Low obstacles meet a robot vacuum cleaner, 1.85 kg at 0.25 m/s, on the lower edge of its bumper, and this part forms that edge. Seen from the body's centre at floor level, the bumper shell above ends 25 mm up at a radius of 160 mm, with a recess inside its edge 2.2 mm high and 158.8 mm in radius, and has six bosses on a 151 mm radius, at 12, 54 and 80° to either side of the front, which end 48 mm up and have pilots for 2.6 mm screws; it stops 8 mm ahead of the centre line at the seam, and its ends lean back by 3° toward the top. Shell and band move back together by 3.5 mm, over a chassis floor that is 12.2 mm high and 152 mm in radius, but for a nose at the front, 38 mm wide at its tip, which reaches out to 155.8 mm at the same height. The plan is for 50,000 a year.

The blow is small, 0.5 × 1.85 × 0.25² = 0.06 J, so a moulded ABS wall of about 2.2 mm is enough. The harder task is to close the bumper from below without touching the floor plate.

The band starts 13 mm up, which leaves 0.8 mm above the chassis floor. Its 2 mm lip reaches in to a radius of 151 mm and so covers the floor's edge by 1 mm, and the nose by 4.8 mm, when the bumper is forward.

A tongue 2 mm high fits the recess in the shell and keeps the seam flush. Six towers rise to the bosses. Their bores let the screw heads go up to a 2 mm seat just under each boss, so an 8 mm screw has 6 mm of grip. A 1.4 mm rib ties each tower to the outer wall. Bores and towers are drafted along the pull.

The part in build123d (millimetres):

```python
"""Bumper band."""

import math
from build123d import *

THIN = 2  # housings and covers
DRAFT = 1
RIB_DRAFT = 0.6
CLEAR_D = 2.9
HEAD_ROOM_D = 5.4
BODY_R = 160
BAND_Z, SEAM_Z, SEAM_CHAMFER, LAP_H = 13, 25, 0.3, 2
BAND_LIP_R = 151
BUMPER_END_Y = -8
END_LEAN = 3
LAP = [(BODY_R, SEAM_Z - SEAM_CHAMFER), (BODY_R - SEAM_CHAMFER, SEAM_Z), (158.8, SEAM_Z), (158.7, SEAM_Z + LAP_H), (157.7, SEAM_Z + LAP_H)]
BAND_SCREW_R, BAND_SCREW_ANGLES, BAND_TOWER_Z = 151, (-80, -54, -12, 12, 54, 80), 48  # angles from the front
SUBTRACT = Mode.SUBTRACT


def tan(degrees):
    return math.tan(math.radians(degrees))


def contour(*corners):
    """A face within corners (x, y), or (x, y, radius) where the corner is round."""
    points, runs = [Vector(c[0], c[1]) for c in corners], []
    for k, corner in enumerate(corners):
        p, r = points[k], corner[2] if len(corner) > 2 else 0
        a, b = (points[k - 1] - p).normalized(), (points[(k + 1) % len(points)] - p).normalized()
        half = math.radians(a.get_angle(b)) / 2
        runs.append((p + a * (r / math.tan(half)), p + (a + b).normalized() * (r / math.sin(half) - r), p + b * (r / math.tan(half))) if r else (p,))
    edges = []
    for run, following in zip(runs, runs[1:] + runs[:1]):
        if len(run) > 1:
            edges.append(Edge.make_three_point_arc(*run))
        if (following[0] - run[-1]).length > 1e-6:
            edges.append(Edge.make_line(run[-1], following[0]))
    face = Face(Wire(edges))
    return face if face.normal_at().Z > 0 else -face


def oblong(x0, x1, y0, y1, r=0):
    return contour((x0, y0, r), (x1, y0, r), (x1, y1, r), (x0, y1, r))


def centred(w, l, r=0, at=(0, 0)):
    return oblong(at[0] - w / 2, at[0] + w / 2, at[1] - l / 2, at[1] + l / 2, r)


def tapered(face, z0, z1, draft=DRAFT):
    """A drafted extrusion: the face lies at z0 and shrinks toward z1."""
    solid = Solid.extrude_taper(face, (0, 0, abs(z1 - z0)), draft) if draft else Solid.extrude(face, (0, 0, abs(z1 - z0)))
    return (solid if z1 > z0 else solid.mirror(Plane.XY)).translate((0, 0, z0))


def pad(at, w, l, z0, z1, r=0, draft=DRAFT):
    """A drafted block, w by l at its tip z1, which grows toward its root z0."""
    grow = abs(z1 - z0) * tan(draft)
    return tapered(centred(w + 2 * grow, l + 2 * grow, r and r + grow, at), z0, z1, draft)


def peg(at, d, z0, z1, draft=DRAFT):
    """A round boss or cored hole, d across at its tip z1, which grows toward its root z0."""
    base, h = Plane((at[0], at[1], z0), z_dir=(0, 0, 1 if z1 > z0 else -1)), abs(z1 - z0)
    return Solid.make_cone(d / 2 + h * tan(draft), d / 2, h, base) if draft else Solid.make_cylinder(d / 2, h, base)


def hole(at, d, z0, z1):
    return peg(at, d, z0, z1, 0)


def turned(*outline):
    """A solid of revolution about z from an outline of (radius, height)."""
    return Solid.revolve(contour(*outline).rotate(Axis.X, 90), 360, Axis.Z)


def across(face, x0, x1):
    """An outline of (y, z), extruded along x."""
    return Solid.extrude(Plane.YZ.offset(x0) * face, (x1 - x0, 0, 0))


def behind(y, lean=END_LEAN):
    """All that lies behind a plane which crosses the seam at y and leans back."""
    return across(contour((y - 50 * tan(lean), SEAM_Z - 50), (250, SEAM_Z - 50), (250, SEAM_Z + 100), (y + 100 * tan(lean), SEAM_Z + 100)), -250, 250)


def bearing(r, angle):
    """A place on the floor plan, at an angle from the front toward the robot's left."""
    return Rot(0, 0, angle) * Pos(0, -r, 0)


def xy(place):
    return place.position.X, place.position.Y


BAND_SCREWS = [xy(bearing(BAND_SCREW_R, angle)) for angle in BAND_SCREW_ANGLES]

with BuildPart() as band:
    add(turned((BAND_LIP_R, BAND_Z), (159.3, BAND_Z, 2.5), *LAP, (157.2, BAND_Z + THIN, 0.8), (BAND_LIP_R, BAND_Z + THIN)))
    add(behind(BUMPER_END_Y), mode=SUBTRACT)
    add([peg(at, HEAD_ROOM_D + 2.8, BAND_Z, BAND_TOWER_Z, RIB_DRAFT) for at in BAND_SCREWS])
    add([bearing(BAND_SCREW_R + 5.3, angle) * pad((0, 0), 1.4, 3.6, BAND_Z + 1, SEAM_Z - 1, 0, RIB_DRAFT) for angle in BAND_SCREW_ANGLES])  # ribs from tower to wall
    add([peg(at, HEAD_ROOM_D, BAND_Z, BAND_TOWER_Z - THIN, RIB_DRAFT) for at in BAND_SCREWS] + [hole(at, CLEAR_D, BAND_Z, BAND_TOWER_Z) for at in BAND_SCREWS], mode=SUBTRACT)

result = band.part
```
